On a palletizing robot, a cylinder's eye swings on a fixed pin with a roller bearing between them. The free end needs a closure that holds the bearing on the pin and shields it. Zero is the outer face of the bearing's inner ring.

- Inner ring: 50 mm bore, about 60 mm outside. The pin ends 0.5 mm below zero and has two M10 threads, 26 mm apart and 22 mm deep.
- The eye moves, and must not be touched. It has a round recess of 118 mm, whose floor is at 2 mm and whose rim is at 18 mm.
- The bearing has its own seals, but dust and water jets shouldn't reach them directly.
- Side loads are small.

The cap has to grip one ring and cover everything else without touching it, so it is a stepped disc, turned from S355.

A raised middle of 60 mm, 3 mm high, presses on the inner ring only. Because the pin ends short, the two screws put their whole force on the ring. The 3 mm also lift the wide part 1 mm off the recess's floor.

That wide part is 116 mm across, 1 mm less than the recess all round. The narrow gap lets the eye swing and keeps jets off the bearing's seals.

Overall thickness is 12 mm. An M10 x 30 screw then reaches about 17 mm into the pin. The disc lies 6 mm below the eye's rim, so only the tops of the screw heads stand out. The two 11 mm holes leave 15 mm of metal between them.

The model, in OpenSCAD:

```openscad
// Tail cap.

$fn = 192;

LEAD_IN = 0.8;
CLEARANCE = 11;  // M10
PIN_COLLAR = 60;
EYE_BEARING = [80, 40];
TAIL_EYE = [154, 76];
TAIL_CAP_D = 116;
TAIL_CAP_SCREWS = 13;
SIDES = [1, -1];

BEARING_W = EYE_BEARING[1];
TAIL_CAP_T = (TAIL_EYE[1] - BEARING_W) / 2 - 6;
COLLAR_T = 3;
eps = 0.5;

// Corners (radius, height), with every outer edge chamfered
module section() {
    polygon([
        [0, 0],
        [PIN_COLLAR / 2 - LEAD_IN, 0],
        [PIN_COLLAR / 2, LEAD_IN],
        [PIN_COLLAR / 2, COLLAR_T],
        [TAIL_CAP_D / 2 - LEAD_IN, COLLAR_T],
        [TAIL_CAP_D / 2, COLLAR_T + LEAD_IN],
        [TAIL_CAP_D / 2, TAIL_CAP_T - LEAD_IN],
        [TAIL_CAP_D / 2 - LEAD_IN, TAIL_CAP_T],
        [0, TAIL_CAP_T]
    ]);
}

module screw_holes() {
    for (s = SIDES)
        translate([s * TAIL_CAP_SCREWS, 0, -eps])
            cylinder(d = CLEARANCE, h = TAIL_CAP_T + 2 * eps);
}

difference() {
    rotate_extrude() section();
    screw_holes();
}
```
